The top of a quadcopter's frame needs a plate that clamps four arm roots and carries the electronics above. Measure from its centre, x left and y rearward.

The arms lie on the diagonals. Each root is flat out to 61 mm from the centre, where the arm steps up 1 mm. Threads for M2.5 are at (±31.1, ±46.7), (±46.7, ±31.1), (±19.8, ±30.4) and (±30.4, ±19.8). In a hard landing one arm pushes inward with 500 N.

On top, a sensor mount sticks to the middle 32 x 86 mm. A computer support is screwed on from below at (39.5, -12), M2.5. Signal leads rise at (±32, -32) and at x = 34, y = 0 to 8. A regulator stands outboard, from x = -47 outward, and leads need room beside it.

Dry air; 10 plates a year.

A flat piece with many holes, in tens, suits a bare circuit board: 1.6 mm FR4, drilled and routed, with no tooling.

The four corners end 60.8 mm from the centre, just short of the arms' step. Between them the sides are hollowed to 45.5 mm, which leaves room for the leads beside the regulator and still holds the 86 mm mount. Sixteen 2.9 mm holes take the arm screws, and one more the computer support's.

An oval of 17 x 9 mm over each arm root lets the diagonal leads up, and a slot 4.5 mm wide at x = 34 takes the others. Beside an oval at least 21 mm of width remains, so the 500 N give 500 / (21 x 1.6) = 15 MPa, which is low for glass epoxy. The plate also has a 22 mm bore, inner slots and eight 3 mm holes.

The model, in CadQuery:

```python
"""Upper plate."""

import math
import cadquery as cq

SIDES = (1, -1)
ROTORS = {  # arm angle, in degrees from x toward y
    "rear left": 45,
    "rear right": 135,
    "front right": 225,
    "front left": 315,
}
ARM_ANGLES = list(ROTORS.values())
OVAL_R = 45.5
OUTER_SCREW, INNER_SCREW = (55, 11), (35.5, 7.5)  # along and across the arm
M2_5_CLEAR = 2.9
PLATE_T = 1.6
ROUTED_CORNER = 2
UPPER_CORNER_R, UPPER_CORNER_HALF, UPPER_WAIST = 60.8, 15, 45.5
UPPER_BORE = 22
UPPER_SLOTS = [(18.5, 22, 8), (34, 24, 4.5)]  # distance, length, width
UPPER_OVAL = (17, 9)
UPPER_HOLES, UPPER_HOLE_D = [(27, 0), (20.5, 45)], 3  # radius, angle
PIER_SCREW = (39.5, -12)


def turned(point, angle):
    """A point turned about the upright axis."""
    c, s = math.cos(math.radians(angle)), math.sin(math.radians(angle))
    return (point[0] * c - point[1] * s, point[0] * s + point[1] * c, *point[2:])


def pair(point):
    """A point and its mirror image across the arm."""
    return [(point[0], side * point[1]) for side in SIDES]


POST_SCREWS = [turned(p, a) for a in ARM_ANGLES for p in pair(OUTER_SCREW)]
TONGUE_SCREWS = [turned(p, a) for a in ARM_ANGLES for p in pair(INNER_SCREW)]


def upper_plate_blank():
    """Outline and routed openings, without the drilled holes."""
    left, right = pair((UPPER_CORNER_R, UPPER_CORNER_HALF))
    outline = cq.Workplane("XY").moveTo(*turned(right, ARM_ANGLES[0]))
    for angle in ARM_ANGLES:
        outline = outline.lineTo(*turned(left, angle)).threePointArc(
            turned((UPPER_WAIST, 0), angle + 45), turned(right, angle + 90)
        )
    blank = (
        outline.close()
        .extrude(PLATE_T)
        .edges("|Z")
        .fillet(ROUTED_CORNER)
        .faces(">Z")
        .workplane(origin=(0, 0, 0))
        .circle(UPPER_BORE / 2)
        .cutThruAll()
    )
    for distance, length, width in UPPER_SLOTS:
        blank = blank.polarArray(distance, 0, 360, 4).slot2D(length, width, 90).cutThruAll()
    return blank.polarArray(OVAL_R, 45, 360, 4).slot2D(*UPPER_OVAL).cutThruAll()


plate = (
    upper_plate_blank()
    .pushPoints([*POST_SCREWS, *TONGUE_SCREWS, PIER_SCREW])
    .hole(M2_5_CLEAR)
)
for radius, angle in UPPER_HOLES:
    plate = plate.polarArray(radius, angle, 360, 4).hole(UPPER_HOLE_D)

result = plate
```
